- Keeps the coils of a small stepper off its iron. One goes in from each end of a 31 mm stack. Datum: the stack's end face and centre.
- Stack: eight poles with 3 mm necks. The slots lie between octagons 28.8 and 38 mm across flats, with 1.7 mm mouths to the bore. Their outer corners are cut off square, 19.9 mm from the centre.
- Coils: needle-wound with 0.35 mm wire, 3 mm thick over the pole's end.
- The winder leads wires from coil to coil round this end and needs something to draw them behind.
- At one end a board, 0.8 mm thick, lies above the coils. It has two 1.6 mm holes at 18.9 mm radius, 22.5° either side of a pole.
- End cap: a hub up to 28.1 mm across inside, a pocket 39 mm across flats outside, 6.3 mm deep.
- The winding runs at 120 °C.
- 20,000 a year, the same at both ends.

Thin walls, heat and winding tension point to glass-filled nylon, moulded with the parting line at the face on the stack.

Eight liners reach 15 mm into the slots, so two insulators meet with a 1 mm gap in the middle. Their walls are 0.9 mm, with 0.05 mm of play at the mouth and 0.6° of draft to ease them in. Each liner is open toward the bore for the needle, 2.4 mm wide at the stack's face and 2.1 mm at its end.

Over each pole a 0.9 mm bed carries the wire between an inner guard and an outer rim. With 3 mm of winding the coil ends at 3.9 mm. The rim is 4.2 mm high, so the board rests on it and not on the wire.

A 1.4 mm post stands at each octagon corner, on a rib that runs up the slot. The winder draws its links behind these posts, and two of them locate the board. They end at 6.0 mm, 0.3 mm short of the cap.

CAD program (CadQuery, mm):

```python
"""Insulator. Lines the eight slots from one end; a bed on each pole, between a guard and the rim, carries the coil's head."""

from math import cos, radians, sin, tan
import cadquery as cq

LEAD_IN = 0.3
POLES = 8
POLE_ANGLE = 360 / POLES
NECK_W = 3
SHOE_BACK = 14.4
YOKE = 19
SLOT_CORNER = 19.9
LINER, LINER_PLAY, LINER_LENGTH, LINER_DRAFT, LINER_MOUTH = 0.9, 0.05, 15, 0.6, 2.4
BED, RIM, GUARD, RIM_HEIGHT = 0.9, 19.1, 14.25, 4.2
POST_D, POST_R, POST_HEIGHT, RIB_D = 1.4, 18.9, 1.8, 1.6

lean = tan(radians(LINER_DRAFT))


def polar(r, angle):
    return r * cos(radians(angle)), r * sin(radians(angle))


def octagon(flat):
    """The corners of an octagon with a flat behind each pole, that far from the centre line."""
    corner = flat / cos(radians(POLE_ANGLE / 2))
    return [polar(corner, (i + 0.5) * POLE_ANGLE) for i in range(POLES)]


def slot_outline(inset=0):
    """The corners of a winding slot centred on +x, made smaller all round by inset."""
    c, s = polar(1, POLE_ANGLE / 2)
    inner, outer = SHOE_BACK + inset, YOKE - inset
    neck, reach = NECK_W / 2 + inset, SLOT_CORNER - inset
    side = [
        (inner * c + neck * s, neck * c - inner * s),
        (outer * c + neck * s, neck * c - outer * s),
        (reach, (reach * c - outer) / s),
    ]
    return side + [(x, -y) for x, y in reversed(side)] + [(inner / c, 0)]


def slot_loft(inset, bottom, top):
    """A drafted slot filling, with the given inset at z = 0."""
    return (
        cq.Workplane("XY", origin=(0, 0, bottom))
        .polyline(slot_outline(inset - bottom * lean)).close()
        .workplane(offset=top - bottom)
        .polyline(slot_outline(inset - top * lean)).close()
        .loft(ruled=True)
    )


def slot_core():
    """The inside of one slot liner with its mouth, narrowing from the rim's top to the liner's end."""
    top, bottom = RIM_HEIGHT, -LINER_LENGTH
    mouth = (
        cq.Workplane("YZ")
        .polyline([(side * (LINER_MOUTH / 2 + z * lean), z) for side, z in ((-1, bottom), (1, bottom), (1, top), (-1, top))])
        .close()
        .extrude((SHOE_BACK + SLOT_CORNER) / 2)
    )
    # A rib up the slot's corner carries the post
    rib = (
        cq.Workplane("XY", origin=(POST_R, 0, bottom))
        .circle(RIB_D / 2 + (top - bottom) * lean)
        .extrude(top - bottom, taper=LINER_DRAFT)
    )
    return slot_loft(LINER_PLAY + LINER, bottom, top).union(mouth).cut(rib)


def all_round(body, start=0):
    """One copy of the body per pole, the first turned by start."""
    return (
        cq.Workplane("XY")
        .polarArray(0, start, 360, POLES)
        .eachpoint(lambda loc: body.val().moved(loc))
    )


rim = (
    cq.Workplane("XY")
    .polyline(octagon(RIM)).close()
    .extrude(RIM_HEIGHT, taper=LINER_DRAFT)
)
opening = (
    cq.Workplane("XY")
    .polyline(octagon(GUARD)).close()
    .workplane(offset=RIM_HEIGHT)
    .polyline(octagon(GUARD + RIM_HEIGHT * lean)).close()
    .loft(ruled=True)
)
liner = slot_loft(LINER_PLAY, -LINER_LENGTH, 0)

inner, outer = SHOE_BACK + LINER_PLAY + LINER, YOKE - LINER_PLAY - LINER
bed = (
    cq.Workplane("XZ")
    .polyline([
        (inner - BED * lean, BED),
        (outer + BED * lean, BED),
        (outer + RIM_HEIGHT * lean, RIM_HEIGHT),
        (inner - RIM_HEIGHT * lean, RIM_HEIGHT),
    ])
    .close()
    .extrude(NECK_W, both=True)
)

# The winder draws the links behind a post at each corner; at one end, two of these locate the board, which rests on the rim
posts = (
    cq.Workplane("XY", origin=(0, 0, RIM_HEIGHT))
    .polarArray(POST_R, POLE_ANGLE / 2, 360, POLES)
    .circle(POST_D / 2)
    .extrude(POST_HEIGHT)
)

result = (
    rim.cut(opening)
    .union(all_round(liner, POLE_ANGLE / 2))
    .cut(all_round(slot_core(), POLE_ANGLE / 2))
    .cut(all_round(bed))
    .union(posts)
    .faces(">Z").edges().chamfer(LEAD_IN)
)
```
